- Upper end of an electric strut: joins the strut's tube to a 12 mm pivot pin. All depths run down the strut from that pin.
- The pin sits in two flanged bushes, 14 mm outside, with flanges 1 mm thick. The lugs that hold it are 24.6 mm apart.
- A flat wall lies 18 mm from the pin's axis. The strut swings between 38 and 43 degrees from it.
- The tube, 35 mm outside and 32 mm inside, starts at 22 mm. It has two opposite 4.5 mm holes at 28 mm, in line with the pin, and a cable hole whose edge is at 34.5 mm.
- Load: 1.6 kN lasting, 3 kN peak, mostly compression.
- Outdoors, light rain. 40 a year.

Compression should go straight into the tube, not through screws. A 35 mm flange therefore sits on the tube's end; 3 kN over that ring is about 19 MPa. Below it a 31.75 mm spigot fills the bore and stops at 34 mm, just clear of the cable hole. Two M4 threads in the spigot hold the head on.

The eye is 22 mm wide. With two 1 mm flanges that leaves 0.3 mm of play at each lug. Its body is 30 mm in diameter, and the top is coned so that no point above the pin is more than 16.4 mm from its axis. It therefore swings clear of the wall at 18 mm.

All this is round apart from two flats, so the head is turned from 6061-T6, milled on two sides, then reamed 14 mm through for the bushes. Powder coating protects it outdoors.

The model, in CadQuery:

```python
"""Strut head."""

import cadquery as cq

SIDES = (-1, 1)  # right, left
PITCH = {3: 0.5, 4: 0.7, 5: 0.8, 6: 1, 8: 1.25, 10: 1.5, 12: 1.75, 16: 1.5, 18: 1.5, 35: 1}
LEAD_IN = 0.5


def foot(diameter, z):
    """The lead-in of a turned spigot that points down."""
    return [(diameter / 2 - LEAD_IN, z), (diameter / 2, z + LEAD_IN)]


EYE_BUSH_D = 14
EYE_W = 22
EYE_D = 30
BARREL_D = 35
BARREL_WALL = 1.5
BARREL_END = -22
BARREL_BORE = BARREL_D - 2 * BARREL_WALL
BARREL_FIT = BARREL_BORE - 0.25
HEAD_FLANGE = 18
HEAD_END = 34
HEAD_SCREW = 28
HEAD_SPIGOT = [*foot(BARREL_FIT, -HEAD_END), (BARREL_FIT / 2, BARREL_END), (BARREL_D / 2, BARREL_END)]
HEAD_NOSE = [(EYE_D / 4, EYE_D / 2 - 1), (EYE_D / 2, EYE_D / 4 - 1), (EYE_D / 2, -HEAD_FLANGE), (BARREL_D / 2, -HEAD_FLANGE)]


def core(d):
    """The drill for a thread."""
    return round(d - PITCH[d] + 0.01, 1)


def radial_hole(side, outside, z, d, depth, thread):
    """A threaded hole into a round part from its left or right; threads are plain, at their major diameter."""
    start = cq.Workplane(cq.Plane(origin=(0, side * outside / 2, z), xDir=(1, 0, 0), normal=(0, -side, 0)))
    return start.circle(d / 2).extrude(thread).union(start.circle(core(d) / 2).extrude(depth))


def turn(corners):
    """A body of revolution about z through corners (radius, z)."""
    return cq.Workplane("XZ").polyline(corners).close().revolve(360, (0, 0), (0, 1))


head = turn([(0, -HEAD_END), *HEAD_SPIGOT, *HEAD_NOSE[::-1], (0, HEAD_NOSE[0][1])])
head = head.cut(
    cq.Workplane("XY", origin=(0, 0, -HEAD_FLANGE))
    .pushPoints([(0, s * (EYE_W + EYE_D) / 2) for s in SIDES])
    .rect(EYE_D, EYE_D)
    .extrude(2 * EYE_D)
)
head = head.cut(cq.Workplane("XZ").circle(EYE_BUSH_D / 2).extrude(EYE_W / 2, both=True))
for side in SIDES:
    head = head.cut(radial_hole(side, BARREL_FIT, -HEAD_SCREW, 4, 11, 9))

result = head
```
